This is the link between shoulder and elbow of a small assembly robot, 600 a year. Datum: shoulder axis, z = 0 at the link's underside. The elbow axis is at x = −225.

- Shoulder reducer, from below: Ø90 ring, end face at z = 28, sixteen M3 threads on Ø84, and a Ø50 cup that needs 2 mm of grease room above.
- Elbow reducer, from above: Ø80 ring, end face at z = 23, twelve M3 on Ø74, and a Ø41 cup with the same need.
- End stop, from below at x = −80: a slide and buffers in a room 43.4 × 70 up to z = 26, closed by a 66 × 72 × 4 plate that may stand 1 mm proud. It pushes sideways with 6.2 kN.
- A Ø28 buffer circles the elbow at 118 mm radius, z = 26 to 41. It must meet the link's flank 1° past ±150°.
- Ø5 gauge pins pass through the link at (−51, 0) and (−186, −34.5) to set the zeros of shoulder and elbow. On top, two cushioned M6 screws at (−178, ±22.5) can meet a screw in the outer arm and end the elbow's travel at 140°. A spare M4 thread is at (−186, 34.5).

The outer arm passes at z = 48. Weight bends the link with 33 N m at the shoulder; the drive peaks at 56 N m. The top is in view.

Two reducer seats, a stop room and a flank that serves as a stop call for a stiff block with accurate bores. I use A356, gravity die cast, heat-treated to T6 and painted. At 600 a year the die repays itself, and only the underside, the seats, the stop room and the holes are milled.

The buffer sets the width: 118 × sin 29° − 14 = 43.2 mm from the centre line. The elbow end is therefore R44 at the underside, and 1.5° of draft brings the flank to that figure. The link flares to R52.5 round the Ø90 shoulder ring.

It is 38 mm thick. That leaves 10 mm over the shoulder ring, where the M3 heads sink 4.5 mm, and a 12 mm roof over the stop room. At that room the weight gives less than 5 MPa, so for the weight stiffness governs and not strength. The stop is the hard case for strength: its buffer, 20 mm high, presses on the room's end wall with 6.2 kN, 10 mm below the roof. Even with no help from the wall's ends, 62 N m on a section of 43.4 × 9.5 mm gives 95 MPa, about half the yield strength in T6.

Between the stop and the elbow, two cast pockets 26 mm deep save weight. They leave 8 mm walls and an 8 mm rib between them.

CAD program (CadQuery, mm):

```python
"""Inner arm."""

import math
import cadquery as cq

INNER_LENGTH = 225
LEAD_IN = 0.5
EDGE_BREAK, MOUTH_BREAK = 0.4, 0.3  # chamfers on the castings' cut edges, and on their open holes
PITCH = {2.5: 0.45, 3: 0.5, 4: 0.7, 5: 0.8, 6: 1, 8: 1.25}
TAP_DRILL = {2.5: 2.05, 3: 2.5, 4: 3.3, 5: 4.2, 6: 5, 8: 6.8}
CLEAR = {2.5: 2.9, 3: 3.4, 4: 4.5, 5: 5.5, 6: 6.6, 8: 9}
COUNTERBORE = {3: 6, 4: 7.5}
DRILL_POINT = 140
ZERO_PIN_D = 5
BASE_H = 167
RING_ANGLES = [q + a for q in (0, 90, 180, 270) for a in (0, 30, 45, 60)]
EVEN_ANGLES = list(range(0, 360, 30))
SIZE_20 = dict(outer=90, inner=70, cup=50, length=33, step=11, hub=3, outer_pcd=84, inner_pcd=62, angles=RING_ANGLES, rings=(54, 72))
SIZE_17 = dict(outer=80, inner=60, cup=41, length=32, step=10, hub=7, outer_pcd=74, inner_pcd=54, angles=EVEN_ANGLES, rings=(45, 63))
FLANGE_T = 8
FLANGE_RECESS = 3
ARM_Z, ARM_T, ARM_SHOULDER_R, ARM_ELBOW_R, ARM_FLARE, ARM_DRAFT, ARM_EDGE_R = 177, 38, 52.5, 44, 125, 1.5, 1.5
ARM_SINK, SHOULDER_ZERO = 4.5, (-51, 0)
ARM_ELBOW_SEAT, ARM_ELBOW_SINK, GREASE_ROOM = 15, 13.5, 2
ARM_POCKET, ARM_POCKET_DEPTH, ARM_WALL, ARM_RIB, ARM_DISH_R, ARM_DISH = (-166, -116), 26, 8, 8, 28, 10
ELBOW_STOPS = [(47, -22.5), (47, 22.5)]
ELBOW_ZERO, ELBOW_SPARE = (39, -34.5), (39, 34.5)
ELBOW_STOP_TAP, ELBOW_SPARE_TAP, POCKET_DRAFT, POCKET_BLEND = 14, 8, 2, 3
SLIDE_X = -80
SLIDE_SIZE = (43, 50)
SLIDE_PLAY = 0.2
SLIDE_ROOM = (SLIDE_SIZE[0] + 2 * SLIDE_PLAY, 70)
SLIDE_ROOM_R = 5
KEEPER_SIZE = (66, 72)
KEEPER_R = 6
KEEPER_SINK = 3
KEEPER_PLAY = 0.3
KEEPER_SCREWS, KEEPER_TAP = [(SLIDE_X + i * 26.5, j * 20) for i in (-1, 1) for j in (-1, 1)], 9.5


def tan(degrees):
    return math.tan(math.radians(degrees))


def polar(r, degrees, about=(0, 0)):
    return about[0] + r * math.cos(math.radians(degrees)), about[1] + r * math.sin(math.radians(degrees))


def ring(pcd, angles, about=(0, 0)):
    """Places on a bolt circle."""
    return [polar(pcd / 2, a, about) for a in angles]


SHOULDER_UNIT_Z = BASE_H + FLANGE_T - FLANGE_RECESS
ARM_SEAT = SHOULDER_UNIT_Z + SIZE_20["length"] - ARM_Z


def turned(profile):
    """The solid of a half section, (radius, height), about Z."""
    return cq.Workplane("XZ").polyline(profile).close().revolve(360, (0, 0, 0), (0, 1, 0))


def point_length(d):
    return d / 2 / tan(DRILL_POINT / 2)


def drill_depth(d, depth):
    """How deep the core hole of a blind thread runs at its full diameter."""
    return depth + 2 * PITCH[d]


def tap_hole(d, depth):
    """A blind thread, over its core hole and the drill's point."""
    core, deep = TAP_DRILL[d], drill_depth(d, depth)
    return turned([(0, 0), (d / 2, 0), (d / 2, -depth), (core / 2, -depth), (core / 2, -deep), (0, -deep - point_length(core))])


def seat(d, depth):
    """A flat-bottomed bore with a lead-in at its mouth."""
    r = d / 2
    return turned([(0, 0), (r + LEAD_IN, 0), (r, -LEAD_IN), (r, -depth), (0, -depth)])


def drilled(d, depth, sink_d=0, sink=0, broken=0):
    """A plain hole from the face down, with a counterbore and a broken edge if these are given."""
    mouth = [(sink_d / 2, 0), (sink_d / 2, -sink), (d / 2, -sink)] if sink else [(d / 2, 0)]
    if broken:
        mouth[:1] = [(mouth[0][0] + broken, 0), (mouth[0][0], -broken)]
    return turned([(0, 0), *mouth, (d / 2, -depth), (0, -depth)])


def above(tool, points, z):
    """The tool at places on a face that looks up."""
    shape = tool.val()
    return cq.Workplane("XY", origin=(0, 0, z)).pushPoints(points).eachpoint(lambda place: shape.moved(place), True)


def below(tool, points, z):
    """The tool at places on a face that looks down."""
    return above(tool.rotate((0, 0, 0), (1, 0, 0), 180), points, z)


def rounded(length, width, r):
    return cq.Sketch().rect(length, width).vertices().fillet(r).reset()


def at_height(sketch, z):
    return sketch.moved(cq.Location(cq.Vector(0, 0, z)))


ELBOW = (-INNER_LENGTH, 0)
ARM_BAY = (ARM_POCKET[1] - ARM_POCKET[0], ARM_ELBOW_R - ARM_WALL - ARM_RIB / 2, ARM_WALL + 1)  # long, wide, corner radius
ARM_BAYS = [(sum(ARM_POCKET) / 2, s * (ARM_RIB + ARM_BAY[1]) / 2) for s in (-1, 1)]


def arm_plan(inset, z):
    """Round at both joints, parallel from the elbow, flaring into the shoulder."""
    big, small = ARM_SHOULDER_R, ARM_ELBOW_R
    flare = (ARM_FLARE**2 + small**2 - big**2) / (2 * (big - small))
    turn = math.degrees(math.atan2(ARM_FLARE, small + flare))
    half = small - inset
    mid = polar(flare + inset, turn / 2 - 90, (-ARM_FLARE, small + flare))
    end = polar(big - inset, 90 + turn)
    return (
        cq.Workplane("XY", origin=(0, 0, z))
        .moveTo(-INNER_LENGTH, half)
        .lineTo(-ARM_FLARE, half)
        .threePointArc(mid, end)
        .threePointArc((big - inset, 0), (end[0], -end[1]))
        .threePointArc((mid[0], -mid[1]), (-ARM_FLARE, -half))
        .lineTo(-INNER_LENGTH, -half)
        .threePointArc((-INNER_LENGTH - half, 0), (-INNER_LENGTH, half))
        .close()
        .val()
    )


def arm_outside():
    """The outside of the inner arm."""
    body = cq.Solid.makeLoft([arm_plan(z * tan(ARM_DRAFT), z) for z in (0, ARM_T)], True)
    return cq.Workplane(obj=body).faces(">Z").edges().fillet(ARM_EDGE_R)


def pocket(length, width, r, z0, z1):
    """A cast pocket, of these sizes at z = 0: drafted from its mouth at z0, and blended into its floor at z1."""
    plans = []
    for z in (z0, z1):
        inset = z * tan(POCKET_DRAFT)
        if length == 2 * r:
            plan = cq.Sketch().circle(r - inset)
        else:
            plan = rounded(length - 2 * inset, width - 2 * inset, r - inset)
        plans.append(at_height(plan, z))
    return cq.Workplane("XY").placeSketch(*plans).loft(ruled=True).faces(">Z").edges().fillet(POCKET_BLEND)


def arm_body():
    """The inner arm with its cast pockets."""
    return (
        arm_outside()
        .cut(above(pocket(*ARM_BAY, -1, ARM_POCKET_DEPTH), ARM_BAYS, 0))
        .cut(above(pocket(2 * ARM_DISH_R, 2 * ARM_DISH_R, ARM_DISH_R, -1, ARM_DISH), [ELBOW], 0))
    )


def at_elbow(points):
    return [(x - INNER_LENGTH, y) for x, y in points]


def slide_room():
    """The milled room of the shoulder's stop, with a lead-in; z = 0 at its mouth."""
    plans = [
        at_height(rounded(*[size + 2 * grow for size in SLIDE_ROOM], SLIDE_ROOM_R + grow), z)
        for z, grow in ((0, LEAD_IN), (LEAD_IN, 0), (ARM_POCKET_DEPTH - KEEPER_SINK, 0))
    ]
    return cq.Workplane("XY").placeSketch(*plans).loft(ruled=True)


def keeper_plan(grow):
    return rounded(*[size + 2 * grow for size in KEEPER_SIZE], KEEPER_R + grow)


keeper_room = cq.Workplane("XY").placeSketch(keeper_plan(KEEPER_PLAY)).extrude(KEEPER_SINK)

arm = arm_body().cut(keeper_room.translate((SLIDE_X, 0, 0)))
arm = arm.faces("<Z").edges().chamfer(EDGE_BREAK)

arm = (
    arm
    .cut(below(seat(SIZE_20["outer"], ARM_SEAT), [(0, 0)], 0))
    .cut(below(drilled(SIZE_20["cup"], ARM_SEAT + GREASE_ROOM), [(0, 0)], 0))
    .cut(above(seat(SIZE_17["outer"], ARM_ELBOW_SEAT), [ELBOW], ARM_T))
    .cut(above(drilled(SIZE_17["cup"], ARM_ELBOW_SEAT + GREASE_ROOM), [ELBOW], ARM_T))
    .cut(above(drilled(CLEAR[3], ARM_T, COUNTERBORE[3], ARM_SINK, MOUTH_BREAK), ring(SIZE_20["outer_pcd"], RING_ANGLES), ARM_T))
    .cut(below(drilled(CLEAR[3], ARM_T, COUNTERBORE[3], ARM_ELBOW_SINK, MOUTH_BREAK), ring(SIZE_17["outer_pcd"], EVEN_ANGLES, ELBOW), 0))
    .cut(above(drilled(ZERO_PIN_D, ARM_T), [SHOULDER_ZERO, *at_elbow([ELBOW_ZERO])], ARM_T))
    .cut(above(tap_hole(6, ELBOW_STOP_TAP), at_elbow(ELBOW_STOPS), ARM_T))
    .cut(above(tap_hole(4, ELBOW_SPARE_TAP), at_elbow([ELBOW_SPARE]), ARM_T))
    .cut(slide_room().translate((SLIDE_X, 0, KEEPER_SINK)))
    .cut(below(tap_hole(4, KEEPER_TAP), KEEPER_SCREWS, KEEPER_SINK))
)

result = arm
```
